In a toy animal with rigid legs, this piece joins the right leg to the axle that links both legs. The torso rocks on it through 40°.

Distances run along the axle from the animal's middle plane.

- Axle: 6 mm hexagon steel, ending at 25 mm. It is pushed in during assembly.
- Torso bearing: a 12.2 mm bore in ABS, from 21.6 to 26 mm. The piece must not slip outward through it.
- Leg: a hexagon socket, from about 26.5 to 40 mm, that narrows outward from 10.05 to 9.76 mm. Its outer face is clamped by a 2.9 × 9.5 mm thread-forming screw whose head sits at 42 mm.
- A 6.5 mm hole for a lead passes 13 mm from the axis.
- Torque between leg and axle: 4.2 N m, when a child forces a foot.
- Greased once, for life.
- 300,000 a year.

Torque comes in on one hexagon and leaves on another, with a bearing between them, so the piece is a stepped plug. PA6 suits it: tough under a jerk, and it runs well against ABS.

From inside out there is an 11.5 mm barrel round the axle, a 14.4 mm flange that stops 0.2 mm short of the torso's bearing, a 12 mm journal, and the 10 mm hexagon, which narrows with the leg's socket to 9.72 mm at its chamfered tip. The flange stays clear of the lead's hole.

The weakest twisted section is the outer hexagon, where a 4.4 mm core hole runs up its middle: 4,200 / (0.188 × 10³) is about 22 MPa for a solid hexagon, and the hole makes it 23. The hole evens out the wall, and leads into a 2.3 mm pilot for the screw.

The mould parts at the flange, so both ends draw straight. The axle's socket needs draft: it is 6.0 mm at its deep end and 6.3 at its mouth. The axle therefore bears hardest deep inside, and that corner pressure is what a torque test must prove.

CAD program (build123d, mm):

```python
"""Hip hub."""

import math
from functools import cache
from build123d import *

PLAY = 0.1
DRAFT = 0.6
LEAD_IN = 0.4
SIDE, FLAT = Plane.XZ, Plane.XY
HIP_SCREW = (2.9, 9.5, 5.6, 2.3)
PILOT = 0.8
LEG_INSIDE = [1.5, 3.6, 4.4, 4.4, 4.4, 4.4, 4.4, 6.5, 10, 10.2, 10.5, 10.5]  # depths of the leg's inner shell from the leg's parting plane at LEG_H, from the top down; the fifth is at the hip
HIP_BOSS_H = 21.6
AXLE_AF, AXLE_L, JOURNAL_D, KEY_AF, KEY_H, HUB_START = 6, 50, 12, 10, 40, 10.4
LEG_H = 31


def polar(r, angle, at=(0, 0)):
    return at[0] + r * math.cos(math.radians(angle)), at[1] + r * math.sin(math.radians(angle))


def hexagon(flats, at=(0, 0)):
    return [polar(flats / math.sqrt(3), 60 * k, at) for k in range(6)]


def grown(points, by):
    """An outline moved outward."""
    ring = [complex(*p) for p in points]
    turn = math.copysign(1, sum((a.conjugate() * b).imag for a, b in zip(ring, ring[1:] + ring[:1])))
    out = []
    for before, p, after in zip(ring[-1:] + ring, ring, ring[1:] + ring[:1]):
        m, n = (-1j * turn * way / abs(way) for way in (p - before, after - p))
        out.append(p + by * (m + n) / (1 + (m * n.conjugate()).real))
    return [(p.real, p.imag) for p in out]


def outline(points, h, corners=None):
    """A closed outline at height h, smooth between its corners."""
    ring, marks = [(*p, h) for p in [*points, points[0]]], [*(corners or range(len(points))), len(points)]
    return Wire([Edge.make_line(ring[a], ring[b]) if b == a + 1 else Edge.make_spline(ring[a:b + 1]) for a, b in zip(marks, marks[1:])])


def slab(points, h0, h1, draft=DRAFT, plane=SIDE, corners=None):
    """An outline at h0, drawn out to h1. It widens on the way by the draft, or narrows if that is negative."""
    if not draft:
        return plane * Solid.extrude(Face(outline(points, h0, corners)), (0, 0, h1 - h0))
    far = grown(points, math.tan(math.radians(draft)) * abs(h1 - h0))
    return plane * Solid.make_loft([outline(points, h0, corners), outline(far, h1, corners)], ruled=True)


def post(at, d, h0, h1, draft=DRAFT, plane=SIDE):
    """A round slab."""
    base = Plane((*at, h0), x_dir=(0.8, 0.6, 0), z_dir=(0, 0, h1 - h0))
    far = d / 2 + math.tan(math.radians(draft)) * abs(h1 - h0)
    return plane * (Solid.make_cone(d / 2, far, abs(h1 - h0), base) if draft else Solid.make_cylinder(d / 2, abs(h1 - h0), base))


LEG_INNER_H, HUB_FLANGE = LEG_H - LEG_INSIDE[4], HIP_BOSS_H - 2 * PLAY


def axle_socket():
    mouth = slab(hexagon(AXLE_AF + 0.3 + 2 * LEAD_IN), HUB_START, HUB_START + 2 * LEAD_IN, -45, FLAT)
    return slab(hexagon(AXLE_AF), AXLE_L / 2 + PLAY, 0, DRAFT, FLAT) + mouth + post((0, 0), 4.4, AXLE_L / 2, KEY_H - 9, -DRAFT, FLAT)


@cache
def make_hip_hub():
    """Keyed to the axle and to a leg; the torso turns on its journal."""
    with BuildPart() as hub:
        add([post((0, 0), JOURNAL_D + 2.4, HUB_FLANGE - 2, HUB_FLANGE, 0, FLAT), post((0, 0), AXLE_AF + 5.5, HUB_FLANGE - 2, HUB_START, -DRAFT, FLAT)])
        add(post((0, 0), JOURNAL_D, HUB_FLANGE, LEG_INNER_H, -DRAFT, FLAT))
        add(slab(hexagon(KEY_AF), LEG_INNER_H, KEY_H, -DRAFT, FLAT) & post((0, 0), KEY_AF - 1, KEY_H, LEG_INNER_H, 45, FLAT))
        add(axle_socket(), mode=Mode.SUBTRACT)
        add(post((0, 0), PILOT * HIP_SCREW[0], KEY_H, AXLE_L / 2, -DRAFT, FLAT), mode=Mode.SUBTRACT)
    return hub.part


result = make_hip_hub()
```
